- Carries one roller of a jack that rolls empty along a rail. Four per jack, 6,000 a year.
- Datum: the inner face of the carriage's 10 mm end plate, at the axle's centre. The axle moves up and down 6 mm in an upright slot 15.6 mm wide.
- Outside the plate: a disc with a 15 mm bore, from 10.25 to 16.25 mm; a roller with a 12 mm bush, from 24 to 39 mm, to be kept on by a clip.
- The rail's lip passes between 17 and 23 mm, its top 3 mm below the axle's centre.
- Inside the plate: a 20.5 mm spring presses down 13.5 mm from the datum, its foot 11 mm above centre, with 590 to 880 N. An M12 bolt down its middle pulls the axle up and slides in a guide that keeps it square.
- Wet, salty, greased.

Spring and roller push 45 mm apart, so the axle wants to tip; the M12 bolt in its guide holds it square. The inner end is therefore a solid head, 32 mm in diameter and 27 mm long, milled flat 11 mm above centre as the spring's seat and tapped right through for the bolt.

Outside, the axle steps from 14.95 mm in the slot to 11.95 mm in the roller's bush, with a groove of 10 mm root for the clip.

A full 15 mm round would strike the rail's lip. A notch from 16.5 to 23.8 mm cuts the underside back to 2 mm below centre, which clears the lip by 1 mm. The section left there, about 137 mm³, sees 880 N × 15 mm, or 96 MPa, which C45 steel carries easily. The axle is turned, then milled for flat and notch, and blackened.

The model, in CadQuery:

```python
"""Axle, from the datum outward along Z, with X pointing down. Its head carries the spring and the M12 bolt, which slides in the top of the tower, the tube round the spring, and keeps the axle square."""

import cadquery as cq

PLAY = 0.05
AXLE_D = 15
AXLE_HEAD_D = 32
AXLE_HEAD_L = 27
AXLE_L = 45
ROLLER_D = 44
ROLLER_W = 15
ROLLER_X = 24
ROLLER_PIN_D = 12
RAIL_DEPTH, LIP_GAP = 19, 7.5  # the lift's rail channel, 1 1/8 x 3/4 inch: its lip, up to 6 thick, passes between disc and roller
TOWER_D = 27
SPRING_FLAT = 11
CLIP_X = ROLLER_X + ROLLER_W + 0.2
THREAD_D = 12  # M12, tapped right through the head
LIP_NOTCH = ROLLER_D / 2 - RAIL_DEPTH - 1  # below the axle's centre

axle = (
    cq.Workplane("XY", origin=(0, 0, -AXLE_HEAD_L - 0.2))
    .circle(AXLE_HEAD_D / 2)
    .extrude(AXLE_HEAD_L)
    .faces("<Z")
    .edges()
    .chamfer(1.5)
    .faces(">Z")
    .workplane()
    .circle((AXLE_D - PLAY) / 2)
    .extrude(ROLLER_X)
    .faces(">Z")
    .workplane()
    .circle((ROLLER_PIN_D - PLAY) / 2)
    .extrude(AXLE_L - ROLLER_X + 0.2)
    .faces(">Z")
    .edges()
    .chamfer(1.5)
)

groove = cq.Workplane("XY", origin=(0, 0, CLIP_X)).circle(10).circle(10 / 2).extrude(1.25)
flat = (
    cq.Workplane("YZ", origin=(-SPRING_FLAT, 0, 0))
    .rect(2 * AXLE_HEAD_D, 2 * AXLE_L)
    .extrude(-AXLE_HEAD_D)
)
# passes over the lip of the rail
notch = cq.Workplane("XY", origin=(LIP_NOTCH, 0, ROLLER_X - LIP_GAP)).box(
    AXLE_D, 2 * AXLE_D, LIP_GAP - 0.2, centered=(False, True, False)
)
thread = (
    cq.Workplane("YZ", origin=(-SPRING_FLAT, 0, -TOWER_D / 2))
    .circle(THREAD_D / 2)
    .extrude(SPRING_FLAT + AXLE_HEAD_D / 2 + 4)
)

result = axle.cut(groove).cut(flat).cut(notch).cut(thread)
```
